In a granulator, each of four bed knives is 362 mm long, 110 mm wide and 20 mm thick, and is held to its bed by five M16 bolts 70 mm apart, which pass through slots 18 mm wide and 30 mm long so that the knife can be set. This piece lies on the knife and passes the grip of the bolts and their 39 mm washers to it: on one side of the machine the rotor lifts the knife's edge, 67 mm in front of the bolt row, with 3.7 kN at full motor power. A chute wall stands 37 mm in front of the row, a lid shuts 40 mm above the knife with 14 mm of washer and bolt head to fit beneath it, and the yearly need is 100.

Alone, a washer would bridge an 18 mm slot and bear on two narrow strips beside it. A continuous bar over all five slots spreads the grip along the whole knife, wherever the knife is set.

The lifting force tips a new knife about its heel, 43 mm behind the bolts: 3.7 × 110 / 43 = 9.5 kN, or 1.9 kN a bolt. That is little for an M16, so the bar's job is mainly to stay flat under tight bolts. I choose C45, which yields later than mild steel under the washers.

It is 362 mm long like the knife, 65 mm wide and 20 mm thick. The front edge stays 4.5 mm clear of the chute wall, and the bolt heads end 6 mm below the lid.

Flat bar of this section only needs sawing and five 17.5 mm holes. It is oiled, not painted, since paint under a clamped face would settle and slacken the bolts.

The model, in OpenSCAD:

```openscad
// Clamp bar.

$fn = 96;

knife_t = 20;
bed_knife_l = 362;
clamp_w = 65;
knife_bolts = [for (k = [-2:2]) 70 * k];
clear_m16 = 17.5;

thick = knife_t;
eps = 0.01;

difference() {
    translate([-bed_knife_l / 2, -clamp_w / 2, 0])
        cube([bed_knife_l, clamp_w, thick]);

    for (x = knife_bolts)
        translate([x, 0, -eps])
            cylinder(d = clear_m16, h = thick + 2 * eps);
}
```
